The analyzer's upper shell stands edge to edge on its lower shell, with a 0.3 mm gap. Both are formed ABS, 3 mm thick. Nothing holds the long free rims in line, so I need a small piece that sits inside the upper shell and keeps its rim over the lower one.

Take the upper shell's inner face at the seam as zero. Above it that face leans inward by 5°; below it the lower shell's inner face also leans inward, by 5° at the sides and 19° at the two places in front, and its wall may come out 0.18 mm too thick. The upper shell is lowered on from above, blind. Reckon with 50 N from a hand pushing one place of the rim outward. Indoor bench, occasional splashes. There are six places per machine, 1,800 pieces a year.

The piece has to hold to one shell and find its own way into the other. I mill it from 8 mm ABS sheet, the shells' own material, so it can be glued to the upper one. A laser would melt and char so thick an edge, and ABS gives off hydrogen cyanide when it burns. A 3 mm cutter leaves a round of 1.5 mm in the step's inner corner, which still clears a thick front wall by 0.1 mm.

The profile does the work. Its upper edge is 18 mm long and leans by the wall's 5°, so it lies flat on the glue. At the seam the edge steps back 0.6 mm, which leaves play for a thick wall. From there the tongue goes down 8 mm and slopes back to 4 mm, so it clears the front wall's steeper lean and enters even when the shell comes down out of line.

With 50 N on the tongue just below the seam, the glue sees 50/(18 × 8) = 0.35 MPa direct and about 500/432 = 1.2 MPa from the moment, a modest load for a bonded ABS joint. The three corners away from the glued edge are rounded to 1 mm.

The part in CadQuery (millimetres):

```python
"""Seam tab. Glued inside the deck; its tongue keeps the deck's rim over the tub's"""

import math
import cadquery as cq

DECK_DRAFT = 5
TAB_T = 8


def tan(degrees):
    return math.tan(math.radians(degrees))


tab = (
    cq.Workplane("XZ")
    .polyline([(-10, -8), (-4, -8), (-0.6, 0), (0, 0), (-18 * tan(DECK_DRAFT), 18), (-10, 18)])
    .close()
    .extrude(TAB_T / 2, both=True)
    .edges("|Y and (<X or <Z)")
    .fillet(1)
)

result = tab
```
